A work plate carries two lugs on its back, which slide into a box-shaped arm and are bolted to its side walls. Distances run forward from the arm's flange; heights count from the turning axis. The walls' inner faces are 460 mm apart and the space between the arm's lids is 186 mm high. Each 20 mm wall has five 17.5 mm holes: one at 150 mm on the axis, four at 269 and 345 mm, 70 above and below. The plate's back, to which the lug is welded, is at 379 mm. The worst lug carries 36 kN across the arm, acting at 399 mm. Plates are swapped by crane, and any plate must fit any arm. Heads of the flange's screws take up the first 13 mm. 120 a year.

Bolts come from outside, and no hand can hold nuts inside the arm, so the lug itself is threaded. S355 plate 25 mm thick gives each M16 bolt 25 mm of thread. Direct load is 36 / 5 = 7.2 kN a bolt; the lever to the plate's face adds to it, which is why four bolts stand in a wide group near the plate.

The lug is 180 mm high, 3 mm clear of each lid, and starts at 120 mm, 30 mm before its first bolt.

Any plate must enter any arm, so both lugs are ground to width after welding, leaving 0.2 mm a side that the bolts draw shut. A gap that small is hard to find with a plate on a crane. The leading corners are therefore cut off by 20 mm, and the face toward the wall is bevelled 3 mm deep at 15°.

The model, in CadQuery:

```python
"""Work lug. x is measured from the arm's flange; the face on top goes against the arm's side wall."""

import math
import cadquery as cq


def four(x, y, about=(0, 0)):
    return [(about[0] + i * x, about[1] + j * y) for i, j in ((-1, -1), (1, -1), (1, 1), (-1, 1))]


HALF_DEPTH = 320
PLATE_T = 20
INSIDE_X = HALF_DEPTH - PLATE_T
RAIL_45 = dict(w=45, h=38, pitch=105, holes=21, length=2205, bore=(14, 20, 17), block=(171, 86, 70, 9.5), grid=(40, 30), thread=(10, 17))
SEAT_T = 18
BED_T = 2
RAIL_X = INSIDE_X - BED_T - SEAT_T
CARRIAGE_FACE = RAIL_X - RAIL_45["block"][2]
NECK_T = 25
CHEEK_L = 110
HEAD_X = CARRIAGE_FACE + NECK_T + CHEEK_L
HEAD_T = 25
HUB_L = 100
DISC_X = HEAD_X + HEAD_T + HUB_L
DISC_T = 25
RING_X = DISC_X + DISC_T
RING_H = 115
FACE_X = RING_X + RING_H
FACE_T = 31
FLANGE_X = FACE_X + FACE_T
FLANGE_T = 25
BOX_X = FLANGE_X + FLANGE_T
LUG_BOLTS = [(150, 0)] + four(38, 70, (307, 0))
WORK_PLATE_X = 1045
LUG_FROM, LUG_H, LUG_T, LUG_NOSE = 120, 180, 25, 20  # inside the arm
LUG_BEVEL = 3
LUG_BEVEL_ANGLE = 15


lug = (
    cq.Workplane("XY", origin=(LUG_FROM, 0, 0))
    .box(WORK_PLATE_X - BOX_X - LUG_FROM, LUG_H, LUG_T, centered=(False, True, False))
    .edges("|Z and <X")
    .chamfer(LUG_NOSE)
)

# lead-in
lead_in = (
    cq.Workplane("XZ")
    .polyline([
        (LUG_FROM, LUG_T - LUG_BEVEL),
        (LUG_FROM + LUG_BEVEL / math.tan(math.radians(LUG_BEVEL_ANGLE)), LUG_T),
        (LUG_FROM, LUG_T),
    ])
    .close()
    .extrude(LUG_H, both=True)
)

result = (
    lug.cut(lead_in)
    .faces(">Z")
    .workplane(origin=(0, 0, 0))
    .pushPoints(LUG_BOLTS)
    .hole(16)
)
```
